- Turns with a motor's shaft and is clamped between two flat steel plates when the brake is on.
- It must hold 4 N m with a clamping force of 294 N, also when friction has fallen to 0.28.
- Hub: 24.00 mm square with corners of 4 mm radius. The disc slides on it by up to 0.2 mm and may turn on it by 0.5 degrees in all.
- With the brake released, the plates stand 4.7 mm apart, 0.2 of which is running clearance.
- Nothing may reach beyond radius 29.9 mm, where lead ducts stand.
- Runs free at 5000 rpm, dry; low inertia counts.
- 10,000 a year.

With the force given, torque depends on radius. Two faces at a friction of 0.28 need a mean radius of 4000 / (2 x 0.28 x 294) = 24.3 mm. I put the friction ring between 46 and 58 mm diameter: a mean radius of 26, and 4.3 N m. The rim stays 0.9 mm off the ducts.

The whole disc is pressed from phenolic friction compound. A steel carrier with bonded linings would weigh more and add inertia. Inside 46 mm both faces step back by 0.25, so only the outer ring rubs. It covers about 980 mm², for a pressure of 0.3 N/mm².

Thickness sets the running clearance, so the faces are machined to 4.5 mm after pressing. The square bore is broached to 24.05, which lets the disc slide and turn by 0.36 degrees. Its corners have a radius of 3.5, so the flats carry the load, and 0.4 chamfers help it on to the hub.

The part in build123d (millimetres):

```python
"""Friction disc."""

import math
from build123d import *

DISC_D, DISC_T, LINING_BORE, DISC_RECESS, DISC_CHAMFER = 58, 4.5, 46, 0.25, 0.4
DISC_PLAY = 0.05
BRAKE_HUB_W = 24
BRAKE_HUB_R = 4


def outline(corners, plane=Plane.XY):
    """A sketch through corners (x, y) or (x, y, radius)."""
    with BuildSketch(plane) as sketch:
        Polygon(*[c[:2] for c in corners], align=None)
        for radius in sorted({c[2] for c in corners if len(c) > 2}):
            places = [c[:2] for c in corners if c[2:] == (radius,)]
            fillet([v for v in sketch.vertices() if any(math.dist((v.X, v.Y), p) < 1e-6 for p in places)], radius)
    return sketch.sketch


def half_section(corners):
    """A sketch of corners (radius, z), to be revolved about z."""
    return outline(corners, Plane.XZ)


lining, rim = LINING_BORE / 2, DISC_D / 2
with BuildPart() as disc:
    revolve(half_section([(0, DISC_RECESS), (lining - 1, DISC_RECESS), (lining, 0), (rim - 0.1, 0), (rim, DISC_T / 2), (rim - 0.1, DISC_T),
                          (lining, DISC_T), (lining - 1, DISC_T - DISC_RECESS), (0, DISC_T - DISC_RECESS)]), Axis.Z)
    with BuildSketch():
        RectangleRounded(BRAKE_HUB_W + DISC_PLAY, BRAKE_HUB_W + DISC_PLAY, BRAKE_HUB_R - 0.5)
    extrude(amount=DISC_T, mode=Mode.SUBTRACT)
    chamfer([e for e in disc.edges() if e.bounding_box().size.Z < 0.01 and e.position_at(0).length < lining - 2], DISC_CHAMFER)

result = disc.part
```
